Customers reach a mower's drive belt from below, through an opening in the 5 mm deck plate, and this piece closes it against clippings and small stones. Taking the blade's axis as datum, the opening is 116 mm wide and 322 mm long with its centre 103 mm to the rear; a rotating hub, 42 mm in diameter, passes down through the closed opening on that axis, and widens to 68 mm from 9 mm below the deck's underside. The blade sweeps as near as 17 mm below the deck's underside, hand tools must do for removal, and 300 are needed a year.

With only 17 mm between deck and blade, the closure has to be flat. I use 2 mm DC01 sheet, laser-cut and powder coated. Low button-head screws bring the total to under 5 mm.

It measures 152 × 346 mm, so it overlaps the opening by 18 mm along the sides and 12 mm at the ends. The wider sides take the screws: six M5 into tapped holes in the deck, 67 mm either side of the middle and 140 mm apart. Each sits midway in the overlap, 9 mm from both edges.

A 46 mm hole leaves 2 mm round the hub, small enough to keep out most clippings. The hub's 68 mm flange can't pass it, so blade and hub come off before the hatch. I accept that, since a split hatch would add a seam right beside the hub.

CAD program (build123d, mm):

```python
"""Belt hatch."""

from build123d import *

CLEAR = {3: 3.4, 4: 4.5, 5: 5.5, 6: 6.6, 8: 9, 10: 11, 12: 13}  # clearance holes
HATCH = (152, 346)
HATCH_R = 30
HATCH_Y = -103
HATCH_T = 2
HATCH_SCREWS = [(x, HATCH_Y + y) for x in (-67, 67) for y in (-140, 0, 140)]
BOSS_D = 42
CUT = Mode.SUBTRACT

with BuildPart() as hatch:
    with BuildSketch():
        with Locations((0, HATCH_Y)):
            RectangleRounded(*HATCH, HATCH_R)
        Circle(BOSS_D / 2 + 2, mode=CUT)
        with Locations(*HATCH_SCREWS):
            Circle(CLEAR[5] / 2, mode=CUT)
    extrude(amount=-HATCH_T)

result = hatch.part
```
